- Two of these form a cover round a robot's upper-arm tube, where it meets a joint. They hide the screws there and leave no ledge for fingers.
- Datum: the joint's rim, z = 0, Ø119. The tube, Ø86, runs along z.
- Underneath: M4 screw heads on an Ø97 circle, up to 5 mm high and 52 mm from the axis, at 22.5° spacing. The places at 0° and 180° are empty.
- The cover must come off with the arm assembled, and must stay put on the tube without marking it.
- Room: Ø130, and 30 mm along the tube.
- Loads: knocks and hand pressure only.
- Indoors, wiped clean.
- 12,000 halves a year, four to an arm.

With the arm assembled nothing slips over the tube's ends, so the cover is split lengthwise. Both halves come from one mould: each has one clearance hole and one pilot hole, and the second half is simply turned round.

The skin is 2.2 mm PC-ABS. It curves from Ø120 at the joint to Ø91 at the top, 26 mm up, so a hand slides off. A lip at the top, about 2.3 mm high, bears on the tube. A 0.4 mm slit is left between the halves, and the two 2.2 mm self-tapping screws therefore clamp the tube before the halves meet. The screws pull about 14 mm below the lip, so the halves then tip until the slit closes at the joint. About two fifths of the screws' pull stays on the lip and holds the cover.

The screw lugs stand at 0° and 180°, where no M4 head lies, 10.5 mm above the rim. They clear the nearest heads by about 1.3 mm. Lugs and head pockets are drafted along the mould's opening direction.

CAD program (CadQuery, mm):

```python
"""Collar half. Two like halves clamp the tube; each gives one screw its head seat and the other its pilot hole."""

import cadquery as cq

UPPER_D = 86
COLLAR_D, COLLAR_LENGTH, COLLAR_WALL = 120, 26, 2.2
COLLAR_SCREW, COLLAR_LUG, COLLAR_SLIT = (49, 10.5), 4.8, 0.4


def collar_body(wall=0):
    """The collar as a whole, or with a wall the room in it. It starts at the joint's rim."""
    r, neck, top = COLLAR_D / 2 - wall, UPPER_D / 2 + 2.5 - wall / 2, COLLAR_LENGTH - wall
    return (
        cq.Workplane("XZ")
        .moveTo(neck, top)
        .lineTo(0, top + 4)
        .lineTo(0, -5 - wall)
        .lineTo(r, 0.3 - wall)
        .lineTo(r, 5)
        .radiusArc((neck, top), -50 + wall)
        .close()
        .revolve(360, (0, 0, 0), (0, 1, 0))
    )


def lug_cone(side, r1, r2, length, y=0):
    """A cone on a lug's axis, from y into the half."""
    start = cq.Vector(side * COLLAR_SCREW[0], y, COLLAR_SCREW[1])
    return cq.Workplane(obj=cq.Solid.makeCone(r1, r2, length, start, cq.Vector(0, 1, 0)))


def collar_room():
    room = collar_body(COLLAR_WALL)
    for side in (1, -1):
        room = room.cut(lug_cone(side, 3.6, 4.8, 40))
    return room.union(cq.Workplane("XY").cylinder(3 * COLLAR_LENGTH, UPPER_D / 2))


half_space = cq.Workplane("XY", origin=(0, COLLAR_SLIT / 2, 0)).box(
    2 * COLLAR_D, COLLAR_D, COLLAR_D, centered=(True, False, True)
)
part = collar_body().intersect(half_space).cut(collar_room())

for side, d in zip((1, -1), (2.5, 1.7)):
    screw_hole = (
        cq.Workplane("XZ", origin=(side * COLLAR_SCREW[0], 0, COLLAR_SCREW[1]))
        .circle(d / 2)
        .extrude(-COLLAR_LUG)
    )
    part = part.cut(lug_cone(side, 2.4, 3.1, 34, COLLAR_LUG)).cut(screw_hole)

result = part
```
